We need 1,000,000 a year of a piece that joins a control wire to a circuit board and to a comb jumper. It carries only control current, summed over a linked row.

Take positions behind the terminal's front face, in from its end face and up from the tray's floor. A clamp screw, 5.2 in and 2.3 up, presses on the piece at 8.7 behind with 1,000 N. A cage 3.0 mm wide inside pulls the wire against it at 9.5 behind. A housing ledge at 9.6 behind, 7.5 to 9.9 in and up to 1.1 high, can take axial push.

The board lies 3.5 to 4.3 up, with a plated hole of 1.7 mm at 9.1 behind and 13.0 in. The jumper's blade, 0.8 thick, stands across the tray. It enters at 20.4 behind and 9.0 in and runs inward, leaning 20° to the rear.

The clamp sets the section here, since the current is small. Tinned brass strip of 0.8 mm fills the space between the screw's tip and the wire, and one progressive die makes the whole piece.

The run lies flat near the floor, partly under the board. One bend raises an upright part, which holds both the tongue and the solder tail. The tongue is 2.4 mm wide with two coined grooves for the wire, and a wing rests against the ledge.

The tail is 1.2 x 0.8 mm, or 1.44 across its corners, so it enters the 1.7 mm hole freely. It ends 0.2 mm above the board for the solder. At the other end, the flat part turns along the blade's path and is slit into a fork 0.67 mm open, which the blade spreads by 0.13 mm.

The part in FreeCAD (millimetres):

```python
"""Input conductor.

From the brief's places: X = 51.5 - behind, Y = 81.9 - in, Z = 0.8 + up.
A tier is a terminal's front face (X), its end face (Y) and the way inward along Y.
"""

import math

import FreeCAD as App
import Part
from FreeCAD import Vector

WIDTH = 6.2
SKIN = 0.8
MID = WIDTH / 2
PLAY = 0.1
FRONT, STEP_Y, CENTRE_Y = 51.5, 9.45, 50.4
T14 = (FRONT, 2 * STEP_Y, 1)
A1 = (T14[0], 2 * CENTRE_Y - T14[1], -1)
NOTCH_FLOOR, SLANT = Vector(20.45, 9, 0), 20
THROAT = 9.5
STRIP_T, STRIP_R, TONGUE_WIDE, TONGUE_TIP = 0.8, 0.7, 2.4, 2.1
WIRE_STOP = 9.9
TONGUE_Z = (MID - TONGUE_WIDE / 2, MID + TONGUE_WIDE / 2)
SERRATIONS, SERRATION = (4.8, 6.5), (0.4, 1.3, 0.2)  # where, and wide, long, deep
BAY_Y = 49
RELAY_LONG = 28
PIN_GAPS = (1.9, 5.04, 5.04, 11.34, 3.78)  # 14, 11, 12, A2, A1
LEAF_T = 0.3
BUS_WIDE, BUS_R, BLANK_R = 2.8, 1.9, 0.4
BUS_Z, BUS_IN, WING = SKIN + LEAF_T, 12.2, (7.9, WIRE_STOP)
FLANGE, FLANGE_Z = (BUS_IN - BUS_WIDE / 2, BUS_IN + BUS_WIDE / 2), BUS_Z + STRIP_T + STRIP_R
COMB_WAY = Vector(math.cos(math.radians(90 - SLANT)), math.sin(math.radians(90 - SLANT)), 0)
FORK_TIP = 1.5
FORK_IN = BAY_Y - RELAY_LONG / 2 + PIN_GAPS[0] - T14[1]
FORK_HALF = [(1.2, 1), (2.2, 0.27, 0.6), (3.2, 0.6, 1), (7.6, 0.6, 0.55)]
TAIL_TOP = 5.3
TAIL_WIDE = 1.2


def on(tier, *points):
    """Places in a tier, given as (behind, in), turned into this program's X and Y."""
    x, y, way = tier
    return [Vector(x - p[0], y + way * p[1], 0) for p in points]


START = (THROAT + STRIP_R, BUS_IN)
FORK = [NOTCH_FLOOR + COMB_WAY * ((FORK_IN - NOTCH_FLOOR.y) / COMB_WAY.y), NOTCH_FLOOR + COMB_WAY * FORK_TIP]
RUN = on(A1, START, (12.9, BUS_IN), (18.5, FORK_IN), *FORK)


def figure(points):
    """A closed outline with its corners rounded."""
    places = [Vector(p[0], p[1], 0) for p in points]
    corners = []
    for i, p in enumerate(places):
        r = points[i][2] if len(points[i]) > 2 else 0
        if r <= 0:
            corners.append((p, p, None))
            continue
        u = (places[i - 1] - p).normalize()
        v = (places[(i + 1) % len(places)] - p).normalize()
        half = u.getAngle(v) / 2
        start = p + u * (r / math.tan(half))
        end = p + v * (r / math.tan(half))
        middle = p + (u + v).normalize() * (r / math.sin(half) - r)
        corners.append((start, end, Part.Arc(start, middle, end).toShape()))
    edges = []
    for i, (start, end, arc) in enumerate(corners):
        if arc:
            edges.append(arc)
        following = corners[(i + 1) % len(corners)][0]
        if end.distanceToPoint(following) > 1e-6:
            edges.append(Part.LineSegment(end, following).toShape())
    return Part.Face(Part.Wire(edges))


def band(path, wide, radius, tip=0):
    """A band along a middle line that bends with this radius, the corners of its far end rounded by tip."""
    ways = [(b - a).normalize() for a, b in zip(path, path[1:])]
    sides = {1: [], -1: []}
    for i, (p, a, b) in enumerate(zip(path, ways[:1] + ways, ways + ways[-1:])):
        along = (a + b) * (1 / (1 + a.dot(b)))
        mitre = Vector(-along.y, along.x, 0)
        turn = a.cross(b).z
        for side, edge in sides.items():
            q = p + mitre * (side * wide / 2)
            if 0 < i < len(path) - 1:
                r = radius + (-wide if side * turn > 0 else wide) / 2
            else:
                r = tip if i else 0
            edge.append((q.x, q.y, r))
    return figure(sides[1] + sides[-1][::-1])


def tongue():
    """The upright part of a conductor as (in from the tier's end, Z): tongue, wing and flange, and a solder tail."""
    low, high = TONGUE_Z
    tail = FLANGE[1] - TAIL_WIDE
    # the rounding between wing and flange runs on down beside the bend
    return [(TONGUE_TIP, high, BLANK_R), (TONGUE_TIP, low, BLANK_R), (WING[0], low, BLANK_R), (WING[0], SKIN, BLANK_R), (WING[1], SKIN, BLANK_R),
            (WING[1], FLANGE_Z + PLAY, BLANK_R), (FLANGE[0], FLANGE_Z + PLAY, BLANK_R), (FLANGE[0], FLANGE_Z), (FLANGE[1], FLANGE_Z),
            (FLANGE[1], TAIL_TOP, 0.3), (tail, TAIL_TOP, 0.3), (tail, high)]


x, y, way = A1
middle = BUS_Z + STRIP_T / 2

# upright part, drawn in YZ
blade = figure([(y + way * along, *rest) for along, *rest in tongue()]).extrude(Vector(0, 0, STRIP_T))
blade.Placement = App.Placement(Vector(x - THROAT, 0, 0), App.Rotation(Vector(1, 1, 1), 120))

# bend between the upright and the flat part, drawn in XZ
upright = x - THROAT + STRIP_T / 2
bend = band([Vector(x - START[0] - PLAY, middle, 0), Vector(upright, middle, 0), Vector(upright, FLANGE_Z + PLAY, 0)],
            STRIP_T, STRIP_R + STRIP_T / 2).extrude(Vector(0, 0, BUS_WIDE))
bend.Placement = App.Placement(Vector(0, y + way * BUS_IN + BUS_WIDE / 2, 0), App.Rotation(Vector(1, 0, 0), 90))

# flat part with the comb's fork
bus = band(RUN, BUS_WIDE, BUS_R, BLANK_R / 2).extrude(Vector(0, 0, STRIP_T))
bus.translate(Vector(0, 0, BUS_Z))
fork = figure(FORK_HALF + [(px, -py, *r) for px, py, *r in FORK_HALF[::-1]]).extrude(Vector(0, 0, FLANGE_Z))
fork.Placement = App.Placement(on(A1, NOTCH_FLOOR)[0], App.Rotation(Vector(0, 0, 1), way * (90 + SLANT)))
bus = bus.cut(fork)

conductor = blade.multiFuse([bend, bus]).removeSplitter()

# coined grooves bite the wire
wide, long, deep = SERRATION
for p in on(A1, *[(THROAT, along) for along in SERRATIONS]):
    conductor = conductor.cut(Part.makeBox(2 * deep, wide, long, Vector(p.x - deep, p.y - wide / 2, MID - long / 2)))

result = conductor.removeSplitter()
Part.show(result)
```
